Under each sliding half of a dining table top, an 18 mm MDF panel 748 mm wide, we want a rib that stiffens it across the table and also stops it at full opening.

Take the panel's underside and the table's centre line as datum. Two rubber buffers, 13 mm across at the tip, sit 120 mm either side of the centre line with their middles 29 mm below the underside. The rib's outer face must meet both squarely. A user may pull against the stop with 200 N.

Steel flanges run along the panel 255 mm either side of the centre line. A catch plate begins 4 mm beyond the rib's outer face. At full opening the rib passes above a nut whose top is 40 mm below the underside.

Dry indoor use; quantity 20,000 a year.

The buffers set the depth: their middles are 29 mm down, and the nut limits the rib to 40 mm. At 35 mm the rib covers almost the whole tip of each buffer and clears the nut by 5 mm.

The strip is sawn from the same 18 mm MDF and stands on edge. That makes it (35/18)² = 3.8 times as stiff as the same section laid flat. Its length of 470 mm reaches well past both buffers and stops 20 mm short of the steel flanges.

Glue carries the shear between rib and panel. Three 4 x 50 mm screws clamp it and put 15 mm of thread into the 18 mm panel. Their 4.5 mm holes are countersunk, in the middle and 50 mm from each end, so the strip is symmetric and can't be fitted the wrong way round.

The model, in FreeCAD:

```python
"""Cross strip, drawn upside down: its lower edge, with the countersinks, lies on z = 0.

The edge at z = -35 is glued to the panel's underside; x runs across the table from the centre line.
"""

import FreeCAD as App
import Part
from FreeCAD import Vector

BOARD = 18
CROSS_STRIP_L, CROSS_STRIP_H = 470, 35  # on edge under the middle of a half: stiffens it and meets the buffers
STRIP_SCREW_END = 50
SCREW_HOLE = 4.5
SINK = 8


def strip_holes(length):
    return [Vector(side * (length / 2 - STRIP_SCREW_END), 0, 0) for side in (-1, 0, 1)]


length = CROSS_STRIP_L
width = BOARD
height = CROSS_STRIP_H

result = Part.makeBox(length, width, height, Vector(-length / 2, -width / 2, -height))

down = Vector(0, 0, -1)
for pos in strip_holes(length):
    result = result.cut(Part.makeCylinder(SCREW_HOLE / 2, height, pos, down))
    # 90 degree countersink: as deep as its radius
    result = result.cut(Part.makeCone(SINK / 2, 0, SINK / 2, pos, down))

Part.show(result)
```
